- This part carries one wheel's gearmotor on the side of a combat robot's frame. Datum: the motor shaft's axis at mid-adjustment.
- Frame: two horizontal box rails, 25.4 mm high, centred 76.2 mm above and below the datum. Each takes M6 screws 40 mm either side of it.
- Deck and floor sheets lie 88.9 mm above and below the datum.
- Gearmotor: flat face with four M6 threads, 72 mm apart along the rails and 64 mm upright. Its 20 mm shaft passes through the part.
- The chain runs along the rails and pulls up to 670 N. It stretches, so the motor must shift at least 6 mm each way and stay put once tightened.
- The lower rail screws also hold a battery tray's flange.
- Shocks from ramming.
- Two a year.

Chain stretch decides this part: the motor has to move along the rails and then hold. Four slots with 14 mm between end centres give 7 mm each way. A longer opening, 34 mm high, lets the 20 mm shaft travel with them.

Friction under the screw heads holds the setting. Four M6 screws at a modest 5 kN each, with a friction of 0.15, hold 3 kN against the chain's 670 N.

The plate is 3.04 mm mild steel, laser-cut, tumbled and painted; every feature is a cut in one flat sheet. It measures 116 × 172 mm, which reaches both rails and stays 2.9 mm short of deck and floor. Two windows of 56 × 30 mm take out weight between the motor's slots and the rail screws. They leave about 11 mm of steel beside the slots.

The part in CadQuery (millimetres):

```python
"""Motor plate."""

import cadquery as cq

TUBE = 25.4
THIN = 3.04
M6_HOLE = 6.6
DEPTH = 177.8
HALF = DEPTH / 2
OUTER_Z = HALF - TUBE / 2
PLATE_Z = 86  # half height of the plates on the rails
MOTOR_PLATE_WINDOW = (56, 30, 60)
DRIVE_HOLES = (72, 64)
ADJUST = 14
MOTOR_PLATE_W = 116
MOTOR_PLATE_BOLT = 40

windows = (
    cq.Workplane("XY")
    .pushPoints([(0, -MOTOR_PLATE_WINDOW[2]), (0, MOTOR_PLATE_WINDOW[2])])
    .rect(*MOTOR_PLATE_WINDOW[:2])
    .extrude(THIN)
    .edges("|Z")
    .fillet(8)
)

plate = (
    cq.Workplane("XY")
    .rect(MOTOR_PLATE_W, 2 * PLATE_Z)
    .extrude(THIN)
    .edges("|Z")
    .fillet(3)
    .faces(">Z")
    .workplane(origin=(0, 0, 0))
    .rarray(2 * MOTOR_PLATE_BOLT, 2 * OUTER_Z, 2, 2)
    .hole(M6_HOLE)
    .faces(">Z")
    .workplane(origin=(0, 0, 0))
    .rarray(*DRIVE_HOLES, 2, 2)  # the gearmotor slides here to tension its chain
    .slot2D(ADJUST + M6_HOLE, M6_HOLE)
    .cutThruAll()
    .faces(">Z")
    .workplane(origin=(0, 0, 0))
    .pushPoints([(0, 0)])
    .slot2D(ADJUST + 34, 34)
    .cutThruAll()
    .cut(windows)
)

result = plate
```
